- Two boards of an unmanned aircraft need a common mount on a flat 3 mm floor.
- Datum: the centre of the power board, with y aft and z up from the floor, in mm.
- Power board: 92 x 64 x 1.6, with holes on 84 x 56. Its underside needs air and room for solder joints.
- Flight controller: 38 x 38, with holes on a 30.5 square, centred at y = 100.
- Both boards rest at z = 9 and are held by 2.9 x 9.5 tapping screws.
- The floor has a 68 x 42 opening under the power board. Beside the flight controller it is solid only within x = ±26.
- Loads: well under 0.2 kg at 4 g, with propeller vibration.
- Warm, dry air inside a closed body.
- Two a year.

The mount is mostly posts at given places, and only two are made a year, so I print it flat in ASA. It has a flat underside for gluing to the floor.

Eight posts, 7 mm in diameter and 9 high, have 2.4 mm holes in which the 2.9 mm screws cut their thread. Through a 1.6 mm board a 9.5 mm screw enters 7.9 mm and stays off the floor.

A 1.6 mm base joins the posts. Round the power board it is a 94 x 66 frame whose window matches the floor's opening and lets air to the board. Aft of that it narrows to 42 mm, inside the solid strip, with an 18 mm slot to save plastic.

So thin a base would flex under vibration. Ribs 2.4 mm thick therefore run from post to post. They stop at 6.6, which leaves 2.4 mm under the boards for solder joints.

The model, in CadQuery:

```python
"""Avionics cradle. Carries the power board, and the autopilot on the 30.5 mm pattern.

y counts from the aircraft's nose, so the brief's datum, the power board's centre, lies at y = 540; z = 0 is the floor.
"""

import cadquery as cq

BOARD, BOARD_HOLES, BOARD_Y = (92, 64, 1.6), (84, 56), 540
AUTOPILOT_HOLES = (30.5, 30.5)
AUTOPILOT_Y = 640
CRADLE_H = 9
grid = lambda x, y: [(a * x / 2, b * y / 2) for a in (-1, 1) for b in (-1, 1)]
BOARD_POSTS = [(x, BOARD_Y + y) for x, y in grid(*BOARD_HOLES)]
AUTOPILOT_POSTS = [(x, AUTOPILOT_Y + y) for x, y in grid(*AUTOPILOT_HOLES)]


def rounded_plate(width, length, radius, y):
    return (
        cq.Workplane("XY", origin=(0, y, 0))
        .rect(width, length)
        .extrude(1.6)
        .edges("|Z")
        .fillet(radius)
    )


tongue_y = BOARD_Y + BOARD[1] / 2 - 4
tongue_length = AUTOPILOT_Y + 25 - BOARD_Y - BOARD[1] / 2
slot = cq.Workplane("XY", origin=(0, AUTOPILOT_Y - 26, 0)).slot2D(74, 18, 90).extrude(1.6)
floor = (
    rounded_plate(BOARD[0] + 2, BOARD[1] + 2, 5, BOARD_Y)
    .cut(rounded_plate(68, 42, 6, BOARD_Y))
    .union(rounded_plate(42, tongue_length, 4, tongue_y + tongue_length / 2))
    .cut(slot)
)

# ribs from post to post
board_ribs = (
    cq.Workplane("XY", origin=(0, BOARD_Y, 0))
    .rect(BOARD_HOLES[0] + 2.4, BOARD_HOLES[1] + 2.4)
    .rect(BOARD_HOLES[0] - 2.4, BOARD_HOLES[1] - 2.4)
    .extrude(CRADLE_H - 2.4)
)
rib_y = BOARD_Y + BOARD_HOLES[1] / 2
rib_length = AUTOPILOT_Y - BOARD_Y + (AUTOPILOT_HOLES[1] - BOARD_HOLES[1]) / 2
autopilot_ribs = (
    cq.Workplane("XY")
    .pushPoints([(hand * AUTOPILOT_HOLES[0] / 2, rib_y + rib_length / 2) for hand in (1, -1)])
    .rect(2.4, rib_length)
    .extrude(CRADLE_H - 2.4)
)

posts = cq.Workplane("XY").pushPoints(BOARD_POSTS + AUTOPILOT_POSTS).circle(3.5).extrude(CRADLE_H)
holes = cq.Workplane("XY").pushPoints(BOARD_POSTS + AUTOPILOT_POSTS).circle(2.4 / 2).extrude(CRADLE_H)

result = floor.union(board_ribs).union(autopilot_ribs).union(posts).cut(holes)
```
